- One of two arms that spread a grab pole's thrust over the ceiling, each at one end of a central beam.
- Beam: steel tube 50 mm wide and 25 mm high. Its end meets the middle of this part's side, at the same height.
- Pads: a rubber boot on each end, with a pocket of 48.8 x 23.8 mm, 41 mm deep, and 4 mm of rubber beyond the arm's end. The boots must grip by stretch and close the ends.
- Load: 1,250 N up from the beam, or 2,050 N if the jack is overtightened, shared by the two pads.
- Room: 300 mm over the pads.
- Light weight matters, as it is held overhead.
- 60,000 a year.

Held up in the middle and pressed down at its ends, this is a short beam under little load. The pads' pockets call for a section about 1.2 mm larger than they are, which is stock 50 x 25 mm tube. It also matches the beam's height for a flush weld.

I cut it 216 mm long, or 224 mm over the pads. That puts the pads' middles about 90 mm from the centre. At the hard pull, 1,025 N x 90 mm / 1,485 mm³ = 62 MPa, so a 1.2 mm wall in S355 has ample strength and keeps the frame light.

There are no holes and no end caps: the boots close the tube. One square saw cut at each end and black paint complete it. At 60,000 a year, every operation left out counts.

CAD program (OpenSCAD, mm):

```openscad
// Cross member.

$fn = 96;

BOX_W = 50;
BOX_H = 25;
BOX_R = 3;
CROSS_WALL = 1.2;
FRAME_W = 224;
PAD_END = 4;
CROSS_L = FRAME_W - 2 * PAD_END;
wall = CROSS_WALL;
length = CROSS_L;

module rounded_rect(w, h, r) {
    offset(r = r)
        square([w - 2 * r, h - 2 * r], center = true);
}

module outer() {
    rounded_rect(BOX_W, BOX_H, BOX_R);
}

module bore() {
    rounded_rect(BOX_W - 2 * wall, BOX_H - 2 * wall, BOX_R - wall);
}

// profile in YZ, extruded along X
rotate([90, 0, 90])
    linear_extrude(height = length, center = true)
        difference() {
            outer();
            bore();
        }
```
